A potentiometer tells our servo where its output stands. We need the small link that turns the potentiometer's shaft with the output gear.

The gear has a blind pocket for it on its axis: 3.6 x 4.0 mm with 1 mm corner radii over its last 1.8 mm, slightly wider below that, and open downward. The link is pressed in from below. The potentiometer's shaft then comes up from the same side and reaches 1.5 mm into the link. It is 2 mm thick with a flat that leaves 1.5 mm, and its end has a 0.15 mm chamfer. The flat must face the pocket's 4.0 mm wall on the side of the gear's stop lug: the potentiometer reads over only 220°, and the gear uses 190° of that.

The link carries only the friction of the potentiometer, at up to 750° a second on 6 V. Any looseness, on either side, becomes an error in steering angle. The fitter cannot see the shaft: he lowers the gear and turns it until the flat is found. Grease is present. 8,000 a year.

Looseness is the enemy here and the load is tiny, so a slightly soft plastic that yields into its seats is right. Acetal is slippery, bears grease and moulds accurately at this size.

The outline follows the pocket and is 0.03 mm larger. Moulded sizes vary, so four small ribs on the two longer flats stand 0.05 mm beyond the pocket's wall and crush as the insert goes in. The top edge has a 0.3 mm chamfer, and the ribs end below it, so the insert starts easily.

The hole is a D for the 2 mm shaft. One more rib, opposite the flat, reaches 0.05 mm into the hole and pushes the shaft against its flat, which takes up the play in that direction.

At the underside the hole opens to a funnel of 2.3 mm. It catches the shaft while the fitter turns the gear to find the flat. The insert is 1.8 mm thick and fills the narrow end of the pocket.

By its outline alone, the insert would also go into the pocket half a turn out. The potentiometer would then stand off its track at mid-travel, and the servo could not steer. So the press tool sets which way round it goes. The insert stands, funnel down, on a round post 3.4 mm thick and 5 mm tall, because the narrow end of the pocket begins 4.45 mm above the gear's foot. On the post is an upright D pin 1.5 mm long and 1.8 mm thick, with a flat that leaves 1.35 mm. The pin is 0.05 mm clear of the rib and of the hole's flat, and half a turn out the insert won't go down on it. The gear comes down over the insert, held from above in a nest on the press's ram. The nest has a slot for the stop lug on the wheel's upper face, so that the flat always lies on the lug's side.

The model, in CadQuery:

```python
"""Sensor insert."""

import cadquery as cq

LEAD_IN = 0.3  # chamfer of the top edge; the funnel is sized from it too
INSERT_PRESS = 0.03
INSERT_L = 4
INSERT_W = 3.6
INSERT_R = 1
INSERT_T = 1.8
CRUSH_R, CRUSH_H = 0.3, 0.05  # ribs that take the play out of the sensor's drive
POT_SHAFT_D, POT_FLAT = 2, 1.5
UP = (True, True, False)


def flatted():
    """The potentiometer's D shaft."""
    flat = (
        cq.Workplane("XY")
        .box(POT_SHAFT_D, 2 * POT_SHAFT_D, INSERT_T, centered=(False, True, False))
        .translate((POT_FLAT - POT_SHAFT_D / 2, 0, 0))
    )
    return cq.Workplane("XY").circle(POT_SHAFT_D / 2).extrude(INSERT_T).cut(flat)


body = (
    cq.Workplane("XY")
    .box(INSERT_W + INSERT_PRESS, INSERT_L + INSERT_PRESS, INSERT_T, centered=UP)
    .edges("|Z")
    .fillet(INSERT_R + INSERT_PRESS / 2)
    .faces(">Z")
    .edges()
    .chamfer(LEAD_IN)
)
# The outline fits the pocket either way round; the press tool's D pin puts the flat on the side of the gear's stop lug
body = body.cut(flatted())

# Crush ribs: two on each of the longer flats, and one that presses the shaft against its own flat
flat_ribs = (
    cq.Workplane("XY")
    .rarray(INSERT_W + 2 * (CRUSH_H - CRUSH_R), INSERT_L - 2 * (INSERT_R + CRUSH_R), 2, 2)
    .circle(CRUSH_R)
    .extrude(INSERT_T - LEAD_IN)
)
shaft_rib = (
    cq.Workplane("XY")
    .center(CRUSH_H - CRUSH_R - POT_SHAFT_D / 2, 0)
    .circle(CRUSH_R)
    .extrude(INSERT_T)
)
body = body.union(flat_ribs).union(shaft_rib)

funnel = (
    cq.Workplane("XZ")
    .polyline(
        [
            (0, 0),
            (POT_SHAFT_D / 2 + LEAD_IN / 2, 0),
            (POT_SHAFT_D / 2 - LEAD_IN / 2, 1.5 * LEAD_IN),
            (0, 1.5 * LEAD_IN),
        ]
    )
    .close()
    .revolve(360, (0, 0, 0), (0, 1, 0))
)

result = body.cut(funnel)
```
